A rotary surface grinder holds steel plates on a round magnetic chuck. Design the winding that magnetises it.

The chuck's steel body has twelve ring-shaped pockets, open downwards, 16 mm wide and 93 mm deep. Their mean radii run from 36 to 454 mm in steps of 38 mm. Each pocket needs 1,120 ampere-turns, and neighbouring pockets need opposite currents. The supply gives 110 V DC and 8 A.

Keep the lowest 12 mm of every pocket free for the leads. On one radius a groove 16 mm wide joins all the pockets, from 12 to 19 mm above their mouths. Epoxy is poured round the winding with the chuck face down, and after that nothing inside can be reached. The steel is earthed, and coolant floods the chuck for two shifts a day. We build six a year.

At 8 A, 1,120 ampere-turns take 140 turns. I use enamelled copper wire of 2.24 mm, wound on a stepped former and impregnated.

The mean radii add up to 2.94 m, so the wire is 2π × 2.94 × 140 = 2,586 m long. Its resistance is 0.0172 × 2,586 / 3.94 = 11.3 Ω cold. That takes 90 V at 8 A, and the other 20 V cover the rise as the copper warms.

Each coil is 12 mm wide and 79 mm high: 948 mm² for 140 × 3.94 = 552 mm² of copper. This leaves 2 mm for resin at both sides and at the pocket's closed end, which keeps the wire off the earthed steel.

All twelve coils are one unbroken wire, wound in turn left and right, so the currents alternate and no joint is buried. The wire crosses from coil to coil in a strip 3 mm square, with 2 mm of the groove free above and below it.

The part in build123d (millimetres):

```python
"""Chuck winding. Twelve coils of one unbroken wire, wound in turn left and right. Their lower end is z = 0, 12 above the pockets' mouths."""

import functools
from build123d import *

CUT = Mode.SUBTRACT
UP = (0, 0, 1)
RIGHT = (1, 0, 0)
BACK = (0, 1, 0)
COIL_RS, COIL_WIDTH, COIL_HEIGHT = range(36, 455, 38), 16, 93  # walls 22 wide between the pockets
RESIN, LEAD_GROOVE, LEAD_ANGLE, CROSSING = 2, (20, 12), 22.5, (16, 7)
BASE = Location()


def barrel(d, z0, z1, mode=Mode.ADD, at=BASE):
    places = at if isinstance(at, list) else [at]
    with Locations(*(place * Pos(0, 0, (z0 + z1) / 2) for place in places)):
        Cylinder(d / 2, abs(z1 - z0), mode=mode)


def outline(points):
    """A face through (u, v) or (u, v, corner radius)."""
    with BuildSketch(mode=Mode.PRIVATE) as sketch:
        Polygon(*(p[:2] for p in points), align=None)
        for p in points:
            if len(p) > 2:
                fillet(sketch.vertices().sort_by_distance((*p[:2], 0))[0], p[2])
    return sketch.face()


def prism(axis, section, start, end, mode=Mode.ADD, at=BASE):
    """Extrudes a section along X (drawn in y, z), Y (in x, z) or Z (in x, y), at one place or several."""
    plane, way = {"X": (Plane.YZ, RIGHT), "Y": (Plane.XZ, BACK), "Z": (Plane.XY, UP)}[axis]
    face = Pos(Vector(way) * start) * plane.location * (outline(section) if isinstance(section, list) else section)
    solid = extrude(face, end - start, dir=way, mode=Mode.PRIVATE)
    return add([place * solid for place in (at if isinstance(at, list) else [at])], mode=mode)


def oval(length, width):
    with BuildSketch(mode=Mode.PRIVATE) as sketch:
        SlotOverall(length, width)
    return sketch.face()


@functools.cache
def make_ring(bore, outside, length):
    """One coil, standing on z = 0."""
    with BuildPart() as part:
        barrel(outside, 0, length)
        barrel(bore, 0, length, CUT)
    return part.part


def crossing(width):
    """The way of the winding's wire from each coil to the next."""
    return Rot(0, 0, LEAD_ANGLE) * Pos((COIL_RS[0] + COIL_RS[-1]) / 2, 0) * oval(COIL_RS[-1] - COIL_RS[0], width)


width = COIL_WIDTH - 2 * RESIN
with BuildPart() as part:
    add([make_ring(2 * r - width, 2 * r + width, COIL_HEIGHT - LEAD_GROOVE[1] - RESIN) for r in COIL_RS])
    prism("Z", crossing(CROSSING[1] - 2 * RESIN), RESIN, CROSSING[1] - RESIN)

result = part.part
```
